Needed: the cushion between a wearer's back and the rigid back unit of a powered shoulder support, 150 a year. It lies on a cloth yoke. Positions are from the unit's centre line (X) and its power button (Y, upward).

1. The yoke's cloth is available from Y = 20 down to Y = -182.
2. Four screws hold the yoke, at (±22, 10) and (±23, -134). Their washers are 7 mm across and their heads stand 2.9 mm off the cloth.
3. Case screws with 5.5 mm heads at (±36, -140) must stay reachable.
4. Two shoulder pads share the same layer; their nearest corners are at (±43, -57).
5. The unit may press on the back with 500 N for short moments.
6. Sweat, -20 to 50 °C.

I cut this from 8 mm foam sheet. The screw heads take up 2.9 mm, so about 5 mm can still be squeezed before the wearer meets metal.

The outline uses the full height, 202 mm, and its sides follow the neighbours. It is 38 mm either side of centre at Y = -60, which leaves over 4 mm to the shoulder pads' corners. Below them it widens to about 91 mm overall. From Y = -128 down it is 31 mm either side, so the case screws' heads stay about 2 mm clear of the foam.

That leaves roughly 15,000 mm² of contact, and 500 N gives 33 kPa. Soft open-cell foam goes nearly flat under that, so the wearer would meet the screw heads, and it soaks up sweat. The sheet must therefore be closed-cell polyethylene foam of about 45 kg/m³. It takes around 100 kPa to squeeze by half, so at 33 kPa it gives less than 4 mm of the 5, even where the back bears unevenly at up to three times that pressure it gives about 4 mm. It takes up no sweat and bears -20 to 50 °C.

Four 8 mm holes drop over the yoke's washers, with 0.5 mm all round. The pad then lies flat on the cloth. Corners are rounded to 6 mm so that they don't lift or dig in.

The part in OpenSCAD (millimetres):

```openscad
// Back pad.

$fn = 96;

HAND = [-1, 1];
YOKE_SCREWS = [for (p = [[22, 10], [23, -134]], s = HAND) [s * p[0], p[1]]];
BACK_PAD = 8;
PAD_END = -182;
CENTRE = [[0, 0]];
eps = 0.01;


module bosses(d, z, at = CENTRE) {
    for (p = at)
        translate([p[0], p[1], min(z)])
            cylinder(d = d, h = abs(z[1] - z[0]));
}


// A sketch extruded between two heights.
module slab(z) {
    translate([0, 0, z[0]])
        linear_extrude(height = z[1] - z[0])
            children();
}


// A polygon with its outer and inner corners rounded to r.
module outline(points, r) {
    offset(r = r) offset(delta = -r)
        offset(r = -r) offset(delta = r)
            polygon(points);
}


function both_sides(half) = concat(
    half,
    [for (i = [len(half) - 1 : -1 : 0]) [-half[i][0], half[i][1]]]
);


difference() {
    slab([0, BACK_PAD])
        outline(both_sides([[44, 20], [38, -60], [46, -98], [31, -128], [31, PAD_END]]), 6);
    bosses(8, [-eps, BACK_PAD + eps], YOKE_SCREWS);
}
```
